Job: hold and guide the slide that tensions a rubber track. The slide is a 35 mm square steel tube, 186 long, with a wide fork on its front end that carries the idler.

Datum is the slide's rear end with a new track fitted, x forward, on the slide's axis. From there the slide must go back 60 for fitting the track and forward 25 for wear. The fork should stop against your part at the rear limit. A collar, 46 square inside and 28 long, will be welded round its rear end and carries the plate with the tension nut, which closes that end. Supports will be fixed to both sides. The beam below is 42 under the axis.

The idler's axle is at x = 289 and is loaded with 3.7 kN: 3.4 backward, which the tension screw takes, and 1.5 downward. The slide is moved by spanner a few times a year, in mud, and must never need machining to fit. Yearly need: 600.

A square slide can't turn, so a square tube round it is the whole guide. Stock 45 x 45 x 4.5 tube in S235 has a 36 mm inside, which gives the 35 mm slide 1 mm of play. That is loose enough to move with dirt in it, and nothing is machined, provided that the tube is bought for it. Ordinary welded tube may be 0.5 off outside and 10 % off in the wall, so its inside can come down to 34.6, and its weld bead stands inward as well: the slide may then not go in. Order this tube with the inside bead removed and at least 35.8 inside, and the slide's tube at most 35.3 outside, which leaves 0.5 of play at the worst.

The length follows from the travel. The fork's back is at x = 186 and must stop after 60, so the mouth is at 126. The slide's tail then reaches -60, and the guide ends 2 mm behind it at -62. That makes 188, cut square at both ends.

With a new track 126 of the slide is held, and at full take-up 101. There the idler stands 188 ahead of the mouth, and its downward 1.5 kN makes about 285 N m. Over 101 mm this presses the guide's walls with 2.8 kN at the slide's tail, and with 4.3 kN at the mouth, where the load itself is added.

The part in build123d (millimetres):

```python
"""Guide. Its rear end lies on z = 0, which is x = -62 in the brief, and +z is forward.

GUIDE_FROM and GUIDE_TO count from the middle of the vehicle, 246 behind the brief's datum.
"""

from build123d import *

GUIDE, GUIDE_WALL, GUIDE_FROM, GUIDE_TO = 45, 4.5, 184, 372


def tube_radius(wall):
    return 1.5 * wall


def box_section(w, h, wall):
    with BuildSketch() as section:
        RectangleRounded(w, h, tube_radius(wall))
        RectangleRounded(w - 2 * wall, h - 2 * wall, tube_radius(wall) - wall, mode=Mode.SUBTRACT)
    return section.sketch


w = GUIDE
h = GUIDE
wall = GUIDE_WALL
length = GUIDE_TO - GUIDE_FROM

with BuildPart() as tube:
    extrude(box_section(w, h, wall), length)

result = tube.part
```
